This body carries one driven robot joint and its next link, under 204 N m peak torque and 120 N m tilt, indoors with splashes; 4,500 a year. In millimetres along the joint axis from its output seam, it begins at 12 with a Ø110 × 3.5 slide ring, holds a Ø107 reducer stack ending at 64 with ten M5 on Ø98 and centred by a Ø85 × 3 spigot beyond, a Ø85 stator at 72–92 and a Ø37 × 7 bearing ending at 101.5; at 103 stand four M3 posts on Ø96, 45° off the side link, and a Ø8 × 8 brake bush, 31 toward that link, topped at 107.5; a board at 120 sheds 5 W over 40 × 8, centred 36 from the axis, 90° to the right of that link seen from the cap. The side link is centred at 74, its face 62 out, with a Ø100 × 12 socket, ten radial M4 at 7 from that face and a 3 mm dowel; a Ø116 cap meets a rim sloping from 92 to 136, highest above this link. Seen from the cap, a tie mount for the wires lies on a flat 50.5 toward this link, its M3 screw at 97 and 9 to the left, and the motor's leads rise toward the board 36 from the axis, 157° to the left of the link.

Motor, reducer and side link need one stiff body with a hollow inside that can't be drawn straight. I use A356, gravity die cast over a sand core, then milled. The yearly number pays for the die.

The barrel is 116 mm outside with a 4 mm wall. The slide ring, reducer, stator and bearing seats step down from the same mouth, so they can be cut on one axis. A sleeve with a 4 mm wall surrounds the stator, and a ring from 64 to 74 mm ties it to the barrel all round. Each post stands on a 9 mm wide rib on the sleeve. The two ribs away from the side link run on into the barrel, 8 mm wide; the two toward it end free in the branch's opening above the ring.

An 8 × 40 mm wall rises to 119.2 mm, leaving 0.8 mm for a thermal pad under the board. The bush has its own 13 mm boss.

The side branch blends broadly into the barrel's flanks but tightly in the crotch, where room is short. It ends in a 99.86 mm spigot, 11.5 mm long, so the faces meet before the spigot bottoms. Its 86 mm bore leaves the way open for wires.

The part in CadQuery (millimetres):

```python
"""Large housing."""

import math
import cadquery as cq

SEAM_PLAY = 0.07  # off the radius of a seam's spigot; the countersunk screws centre it
BEARING_PLAY = 0.012  # on the radius of the bore, G7: the front outer ring floats, the rear one is bonded
LEAD_IN = 0.5
PITCH = {2: 0.4, 2.5: 0.45, 3: 0.5, 4: 0.7, 5: 0.8, 6: 1, 8: 1.25, 12: 1, 20: 1.5}
BAND_WALL = 2
WALL, BRANCH_WALL, BRANCH_END, CROTCH = 4, 4.5, 7, 3
DECK, RIB, LIP = 5, 9, 1.5  # rear wall, post ribs, bearing shoulders
BOARD_POST = 17
HEAT_WALL, HEAT_WALL_LENGTH, HEAT_WALL_Y = 8, 40, -36  # it stands on the deck, under the large drive's bridge
GAP_PAD_SQUEEZED = 0.8
BUSH_LENGTH = 8
BUSH_TOP = 4.5
BUSH_BOSS_D = 13
BUSH_BOSS = 4
BUSH_SEAT_D = 7.99  # reamed under size: it grips the n6 bush in a warm housing too
ANCHOR_WIDTH = 8
ANCHOR_REACH = 9
SLIDE_RING = 3.5

# z runs from the output seam to the cap, x toward the branch
r, axis, face, mouth = 58, 74, 62, 12
blend, low, high, top = 20, 92, 136, 150
post_r, post_angles = 48, (45, 135, 225, 315)
spigot_r, spigot_bore_r, socket, web_end = 50, 43, 12, 17
seam_screws, seam_screw, seam_z, dowel_d, dowel_length = 10, 4, 7, 3, 8
case_length, spline_length = 34, 10
spline_screws, spline_screw, spline_screw_r = 10, 5, 49
carrier_flange, carrier_spigot = 3, 3
stator_r, stack, winding, sleeve_r, deck = 42.5, 20, 4.5, 46.5, 103
bearing_r, bearing_width, hub_r = 18.5, 7, 22.5
pin_r, lead_r, lead_angle, lead_hole = 31, 36, 157, 9

branch_r = r - 0.5
room_r = r - WALL
skirt_r = r - BAND_WALL
slide_r = room_r + 1
shoulder = web_end + case_length + spline_length + carrier_flange
ring_top = shoulder + 2 * spline_screw
stack_back = shoulder + carrier_spigot + 0.5 + winding + stack
stator_back = stack_back + winding
rear_bearing = deck - LIP - bearing_width
board = deck + BOARD_POST
pad_x, pad_z = sleeve_r + 4, deck - 6
bush_floor = deck + BUSH_TOP - BUSH_LENGTH

UP, DOWN = (0, 0, 1), (0, 0, -1)


def polar(radius, angle):
    return radius * math.cos(math.radians(angle)), radius * math.sin(math.radians(angle))


def spaced(count, first=None):
    """Angles of an even circle; by default it straddles +x."""
    return [(180 / count if first is None else first) + 360 * k / count for k in range(count)]


def cylinder(radius, z0, z1, at=(0, 0)):
    return cq.Workplane("XY", origin=(*at, z0)).circle(radius).extrude(z1 - z0)


def drill(at, along, d, depth, thread=0):
    """The cutter of one hole, with its drill point."""
    radius = d / 2
    core = radius - PITCH[d] / 2 if thread else radius
    profile = [(0, 0), (radius, 0)]
    if thread:
        profile += [(radius, -thread), (core, -thread)]
    profile += [(core, -depth), (0, -depth - 0.6 * core)]
    cutter = cq.Workplane("XZ").polyline(profile).close().revolve(360, (0, 0, 0), (0, 1, 0))
    out = cq.Vector(*along) * -1
    return cutter.val().moved(cq.Location(cq.Plane(origin=at, normal=out)))


def above_rim(lift=0):
    """All that lies above the sloping face between housing and cap."""
    rise = high - low
    plane = cq.Plane(origin=(0, 0, low + rise / 2), xDir=(2 * r, 0, rise), normal=(-rise, 0, 2 * r))
    return cq.Workplane(plane).workplane(offset=lift).rect(4 * r, 4 * r).extrude(2 * r)


def branch_body(count=48):
    """The branch, lofted into the barrel by a blend that is tight in the crotch and wide on the flanks."""
    barrel = r - 0.1
    rails = []
    for angle in spaced(count, 90):
        up, across = polar(1, angle)
        leg = CROTCH + (blend - CROTCH) * across**2
        corner = cq.Vector(math.sqrt(barrel**2 - (branch_r * across) ** 2), branch_r * across, axis + branch_r * up)
        turn = math.degrees(math.asin(corner.y / barrel) + leg * across**3 / barrel)
        rails.append((corner + cq.Vector(leg, 0, 0), corner, cq.Vector(*polar(barrel, turn), corner.z + leg * up)))

    def loop(points):
        edge = cq.Edge.makeSpline(points, periodic=True, parameters=list(range(count + 1)))
        return cq.Wire.assembleEdges([edge])

    def skin(wires, ruled=False):
        return [f for f in cq.Solid.makeLoft(wires, ruled).Faces() if f.geomType() != "PLANE"]

    loops = [
        loop([a * (1 - t) ** 2 + b * (2 * t * (1 - t)) + c * t**2 for a, b, c in rails])
        for t in (0, 0.25, 0.5, 0.75, 1)
    ]
    end = loop([cq.Vector(face, a.y, a.z) for a, _, _ in rails])
    root = loop([cq.Vector(-r / 2, a.y / 2, (axis + a.z) / 2) for a, _, _ in rails])
    faces = [
        cq.Face.makeFromWires(end),
        *skin([end, loops[0]], True),
        *skin(loops),
        *skin([loops[-1], root], True),
        cq.Face.makeFromWires(root),
    ]
    return cq.Workplane(obj=cq.Solid.makeSolid(cq.Shell.makeShell(faces)))


def housing_room():
    """What lies hollow behind the reducer: the branch, and the room round the motor sleeve with its ribs and bosses."""
    webs = (
        cq.Workplane("XY", origin=(0, 0, shoulder))
        .polarArray(post_r + 6, post_angles[0], 360, len(post_angles))
        .rect(12, RIB - 1)
        .extrude(deck - 2 - shoulder)
        .cut(above_rim(-0.5))
    )
    ribs = (
        cq.Workplane("XY", origin=(0, 0, shoulder))
        .polarArray(post_r - 5, post_angles[0], 360, len(post_angles))
        .slot2D(10 + RIB, RIB)
        .extrude(deck - shoulder)
    )
    heat_wall = (
        cq.Workplane("XY", origin=(0, HEAT_WALL_Y, deck - 1))
        .rect(HEAT_WALL_LENGTH, HEAT_WALL)
        .extrude(1 + BOARD_POST - GAP_PAD_SQUEEZED)
        .edges("|Z")
        .fillet(2)
    )
    anchor_pad = cq.Workplane("XY", origin=(pad_x - 6, ANCHOR_REACH / 2, pad_z)).box(
        12, 2 * ANCHOR_REACH, ANCHOR_WIDTH + 1
    )
    neck = cq.Workplane("YZ", origin=(0, 0, axis)).circle(spigot_bore_r).extrude(face + socket - 0.5 + 20)
    return (
        cq.Workplane("YZ", origin=(0, 0, axis))
        .circle(branch_r - BRANCH_WALL)
        .extrude(face - BRANCH_END)
        .faces(">X")
        .edges()
        .chamfer(2)
        .union(neck)
        .cut(cylinder(r, 0, ring_top).faces(">Z").edges().chamfer(2))
        .union(cylinder(room_r, ring_top, high + 20))
        .cut(cylinder(sleeve_r, shoulder, deck))
        .cut(cylinder(BUSH_BOSS_D / 2, deck - DECK, deck + BUSH_BOSS, (pin_r, 0)))
        .cut(heat_wall)
        .cut(ribs)
        .cut(webs)
        .cut(anchor_pad)
    )


def housing_bores():
    """Slide ring seat, reducer chamber, stator seat and rear bearing seat, all cut from the mouth."""
    seat_r, lip_r, under = bearing_r + BEARING_PLAY, bearing_r - LIP, deck - DECK
    profile = [
        (0, mouth - 1),
        (slide_r + LEAD_IN, mouth - 1),
        (slide_r + LEAD_IN, mouth),
        (slide_r, mouth + LEAD_IN),
        (slide_r, mouth + SLIDE_RING),
        (room_r, mouth + SLIDE_RING),
        (room_r, shoulder),
        (stator_r + LEAD_IN, shoulder),
        (stator_r, shoulder + LEAD_IN),
        (stator_r, stack_back),
        (stator_r - 1, stack_back),
        (stator_r - 1, under),
        (hub_r, under),
        (hub_r, rear_bearing),
        (seat_r + LEAD_IN, rear_bearing),
        (seat_r, rear_bearing + LEAD_IN),
        (seat_r, deck - LIP),
        (lip_r, deck - LIP),
        (lip_r, deck + 1),
        (0, deck + 1),
    ]
    return cq.Workplane("XZ").polyline(profile).close().revolve(360, (0, 0, 0), (0, 1, 0))


def spline_threads():
    ring = ring_top - shoulder
    return [
        drill((*polar(spline_screw_r, a), shoulder), UP, spline_screw, ring + 3.5, thread=ring + 2)
        for a in spaced(spline_screws)
    ]


def post_threads():
    return [drill((*polar(post_r, a), deck), DOWN, 3, 9.5, thread=7.5) for a in post_angles]


def bush_vent():
    """Lets the air out from under the brake pin."""
    return [drill((pin_r, 0, bush_floor), DOWN, 3, 2)]


def anchor_thread():
    return [drill((pad_x, ANCHOR_REACH, pad_z), (-1, 0, 0), 3, 7.8, thread=6.6)]


def branch_holes():
    wall = spigot_r - spigot_bore_r
    holes = [drill((face, 0, axis + (spigot_r + skirt_r) / 2), (-1, 0, 0), dowel_d, dowel_length / 2 + 1)]
    for angle in spaced(seam_screws):
        z, y = polar(spigot_r, angle)
        holes.append(drill((face + seam_z, y, axis + z), (0, -y, -z), seam_screw, wall + 4, thread=wall + 2))
    return holes


def housing_holes():
    holes = spline_threads() + post_threads() + bush_vent() + anchor_thread() + branch_holes()
    return cq.Compound.makeCompound(holes)


def make_housing():
    spigot = (
        cq.Workplane("YZ", origin=(face, 0, axis))
        .circle(spigot_r - SEAM_PLAY)
        .extrude(socket - 0.5)
        .faces(">X")
        .edges()
        .chamfer(LEAD_IN)
    )
    return (
        cylinder(r, mouth, top)
        .union(branch_body())
        .cut(above_rim())
        .union(spigot)
        .union(cylinder(room_r - 0.5, shoulder, board))
        .cut(housing_room())
        .cut(housing_bores())
        .cut(cylinder(lead_hole / 2, stator_back, stator_back + 2 * DECK, polar(lead_r, lead_angle)))
        .cut(cylinder(BUSH_SEAT_D / 2, bush_floor, bush_floor + BUSH_LENGTH, (pin_r, 0)))
        .cut(housing_holes())
    )


result = make_housing()
```
